Ten cables and tubes, tied into a 17.5 mm bundle, pass up through a hollow motor shaft that spins at up to 2,250 rpm, and something that stands still must keep them off it. From the floor of its seat in a fixed flange, a bore of 22.05 mm and 11 mm depth, the spinning shaft runs from 12 to 117.5 mm with a bore of 23.5 mm; a plastic bush of 22.3 mm bore, which turns slowly with the mast, steadies the upper end from 118.2 to 122 mm, and the mast's floor ends at 124 mm. The lines must leave above that floor, both mouths take a bush or grommet made for a 20 mm bore, the only load is the push of the lines, and 300 are needed a year.

There are only 3 mm on each side between the bundle and the spinning bore, so this has to be a thin, straight tube. Drawn aluminium tube of 22 mm outside and 20 mm inside is a plain sawn piece, tumbled to take off the burrs.

It leaves 0.75 mm to the motor shaft all round and 1.25 mm round the bundle. The length is 126 mm. The upper mouth therefore stands 2 mm above the mast's turning floor, and the lines don't touch its edge.

The lower end is bonded into the flange. The 0.05 mm of play in the seat lets the bush line the tube up while the adhesive cures. Drawn tube of this size is commonly sold to about 0.1 mm either way on the outside, and at 22.1 mm it wouldn't enter the 22.05 mm seat. Each bar is therefore measured before it is sawn, and pieces from one that is over 22 mm have their lower 11 mm turned to 22 mm. No thread, shoulder or hole is needed.

CAD program (CadQuery, mm):

```python
"""Cable guard tube."""

import cadquery as cq

PLATE_Z, PLATE_T = 52, 18
PLATE_TOP = PLATE_Z + PLATE_T
HOUSING_Z = PLATE_TOP - 2
HOUSING_H = 44
REDUCER_Z = HOUSING_Z + HOUSING_H
FOOT_Z = REDUCER_Z + 34
ENCODER_H = 8
ENCODER_Z = PLATE_Z - ENCODER_H
RING_GAP = 1
FOOT_T = 10
GUARD_D = 22
GUARD_SEAT = 11
GUARD_Z, GUARD_TOP = ENCODER_Z - RING_GAP - GUARD_SEAT, FOOT_Z + FOOT_T + 2


result = (
    cq.Workplane("XY")
    .circle(GUARD_D / 2)
    .circle((GUARD_D - 2) / 2)
    .extrude(GUARD_TOP - GUARD_Z)
)
```
